This block carries the spindle of a small rotary axis on a router table, in dry dust and chips, with the axis 65 ± 0.1 mm above the table and M8 T-bolts holding it down; we need 1,500 a year, at 1.5 kg or less. Measured back from its front end, two sealed ball bearings (30 x 55 x 13 mm) lie at 0 to 13 and 67 to 80 mm, go in by hand with the block warmed to 60 °C, and are drawn toward each other by the spindle, while a motor plate lies against the rear end at 80 mm, with M5 screws ±27 mm across and ±26 mm up from the axis that reach 11 mm in. The cutter pushes sideways with 200 N, 143 mm ahead of the front end, and on one side a motor fills the space beyond 48 mm from the axis and higher than 36 mm above the table.

The mass limit settles the material. The shape holds about 420 cm³, which is 3 kg in iron and 1.1 kg in aluminium 6063-T6. Block and feet share one section, so I extrude it, saw off 80 mm lengths and machine only sole, ends, slots, bores and threads.

The bearings are drawn inward, so each seat ends in a shoulder: 13 mm deep, with a 48 mm bore between them. The seats are 54.995 mm, a light press fit. Warming by 40 K opens them by 55 × 40 × 0.000023 = 0.05 mm, enough to slide the bearings in.

The block is 70 mm wide and 98 mm high, leaving 5.5 mm above the seats. The feet are 110 mm wide and 18 mm high, so about 18 mm stays free under the motor for nuts and a spanner. Three open slots a side, 10 mm wide, let the T-bolts slide in from the edge. A relief 50 mm wide and 2 mm deep leaves two strips to stand on, so the block cannot rock on its middle.

The model, in FreeCAD:

```python
"""Headstock."""

import FreeCAD as App
import Part
from FreeCAD import Vector

EDGE = 0.5  # chamfer on the mouths of the bearing seats
THREADS = {3: 0.5, 5: 0.8, 6: 1, 8: 1.25}  # ISO coarse pitches
CENTRE = 65
BLOCK_W, BLOCK_H, BLOCK_L = 70, 98, 80
FOOT_W, FOOT_H = 110, 18
RELIEF_W, RELIEF_H = 50, 2
SLOT_W, SLOT_X, SLOT_YS = 10, 42, (15, 40, 65)  # for M8 table bolts
BEARING_W = 13
BEARING_SEAT, BLOCK_BORE = 54.995, 48  # K6, a light press fit that lets go at 60 C, and the shoulders
PLATE_SCREWS = [(x, z) for x in (-27, 27) for z in (-26, 26)]  # M5, from the axis
PLATE_TAP = 14

Y = Vector(0, 1, 0)


def tapped(d, depth, position, direction):
    """A blind tapped hole: the thread, and the drill's three pitches more."""
    thread = Part.makeCylinder(d / 2, depth, position, direction)
    drill = Part.makeCylinder(round(d - THREADS[d], 1) / 2, depth + 3 * THREADS[d], position, direction)
    return thread.fuse(drill)


def headstock_section():
    right = [(RELIEF_W / 2, RELIEF_H), (RELIEF_W / 2, 0), (FOOT_W / 2, 0), (FOOT_W / 2, FOOT_H), (BLOCK_W / 2, FOOT_H), (BLOCK_W / 2, BLOCK_H)]
    return right + [(-x, z) for x, z in reversed(right)]


def slot(side, y):
    """A table slot, open at the side of the foot."""
    r = SLOT_W / 2
    inner, outer = side * SLOT_X, side * (FOOT_W - SLOT_X)
    a, b = Vector(inner, y - r, 0), Vector(inner, y + r, 0)
    c, d = Vector(outer, y + r, 0), Vector(outer, y - r, 0)
    wire = Part.Wire([
        Part.Arc(a, Vector(inner - side * r, y, 0), b).toShape(),
        Part.LineSegment(b, c).toShape(),
        Part.LineSegment(c, d).toShape(),
        Part.LineSegment(d, a).toShape(),
    ])
    return Part.Face(wire).extrude(Vector(0, 0, FOOT_H))


points = [Vector(x, 0, z) for x, z in headstock_section()]
block = Part.Face(Part.makePolygon(points + points[:1])).extrude(Y * BLOCK_L)
block = block.cut([slot(side, y) for side in (-1, 1) for y in SLOT_YS])

block = block.cut(Part.makeCylinder(BLOCK_BORE / 2, BLOCK_L, Vector(0, 0, CENTRE), Y))
for y in (0, BLOCK_L - BEARING_W):
    block = block.cut(Part.makeCylinder(BEARING_SEAT / 2, BEARING_W, Vector(0, y, CENTRE), Y))
block = block.removeSplitter()

mouths = [
    e for e in block.Edges
    if isinstance(e.Curve, Part.Circle)
    and e.Curve.Radius > BLOCK_BORE / 2 + 1
    and min(abs(e.Curve.Center.y), abs(e.Curve.Center.y - BLOCK_L)) < 1e-4
]
block = block.makeChamfer(EDGE, mouths)

block = block.cut([tapped(5, PLATE_TAP, Vector(x, BLOCK_L, CENTRE + z), -Y) for x, z in PLATE_SCREWS])

result = block
Part.show(result)
```
